Two short pins join each link of a scissor lift to the block that drives it, one from each side, because a 16 mm screw runs through the middle of the joint. Measured inward from the outer face of the link's cheek, the cheek, of aluminium 6061-T6, has a 13 mm bore down to 9.2 mm and an M4 cross thread centred at 4.6 mm, the block's 12 mm bush lies from 9.4 to 13.9 mm, and the screw's surface is at 14.4 mm. Outside, a rail begins 0.6 mm from the cheek, with its top edge 8 mm below the pin's axis; each pin carries up to 4 kN while the link swings slowly, and 120 are needed a year.

The pin must stay still in the cheek, turn in the bush and stop before the screw. I turn it from 17-4PH stainless, bought in condition H1150, in one clamping.

The seat is 12.97 mm for a close fit in the cheek. The stub is 11.95 mm, which gives the bush 0.05 mm of play, and it ends 13.8 mm in, 0.6 mm short of the screw. A groove 4.2 mm wide lies under the M4 thread, so a set screw holds the pin and raises no burr on the seat.

The head is 15.4 mm across and 2 mm thick. It reaches 7.7 mm down and clears the rail by 0.3 mm.

The seat bears on two lands, 2.5 mm long outside the groove and 2 mm inside it, with 6.45 mm between their middles. The stub bears on 4.1 mm of the bush, and the middle of that lies 3.75 mm beyond the inner land's. The outer land thus takes 4,000 × 3.75/6.45 = 2,330 N, and the inner one 6,330 N. Bending is greatest at the groove's inner edge, 2,330 × 5.45/153 = 83 MPa, and pressure in the bush is 4,000/(11.95 × 4.1) = 82 MPa. Both suit slow swinging.

The seat is the most heavily loaded spot, in cheek and pin alike, and it decides both materials. The inner land presses the cheek's bore with 6,330/(12.97 × 2) = 244 MPa, and 6061-T6 yields at about 275. That is too near for a bore in which the pin must stay still. So I ask the link's designer to make the links of 7075-T6 before the lift is used: it yields at about 500 MPa, twice the pressure. The land itself bears the same 244 MPa, and 303 stainless would yield at about 240. The pin's 17-4PH yields at about 725, three times the pressure.

CAD program (FreeCAD, mm):

```python
"""Foot pin, of 17-4PH stainless in condition H1150. A close fit in the link's cheek, where a set screw in its groove keeps it; its stub turns in the nut block's bush."""

import FreeCAD as App
import Part
from FreeCAD import Vector

TIGHT = 0.03
PLAY = 0.05  # running fits, taken off the shaft
FORK_GAP = 13.2
PIVOT_D = 12
FOOT_HALF, FOOT_SEAT, FOOT_GROOVE, FOOT_BUSH = 22.4, 13, 11.6, 4.5


def section(corners):
    """Half of a round piece as (radius, z); a third number chamfers its corner."""
    points = []
    for before, corner, after in zip([corners[-1], *corners], corners, [*corners[1:], corners[0]]):
        p = Vector(corner[0], 0, corner[1])
        if len(corner) > 2:
            points += [p + (Vector(q[0], 0, q[1]) - p).normalize() * corner[2] for q in (before, after)]
        else:
            points.append(p)
    return Part.Face(Part.makePolygon(points + [points[0]]))


def turn(*corners):
    return section(corners).revolve(Vector(0, 0, 0), Vector(0, 0, 1), 360)


seat, stub, groove, cheek = (FOOT_SEAT - TIGHT) / 2, (PIVOT_D - PLAY) / 2, FOOT_GROOVE / 2, FOOT_HALF - FORK_GAP
end, middle = -cheek - FOOT_BUSH - 0.1, -cheek / 2
part = turn((0, end), (stub, end, 0.3), (stub, -cheek), (seat, 0.5 - cheek), (seat, middle - 2.1), (groove, middle - 2.1), (groove, middle + 2.1), (seat, middle + 2.1), (seat, 0), (7.7, 0), (7.7, 2, 0.8), (0, 2))

result = part
Part.show(result)
```
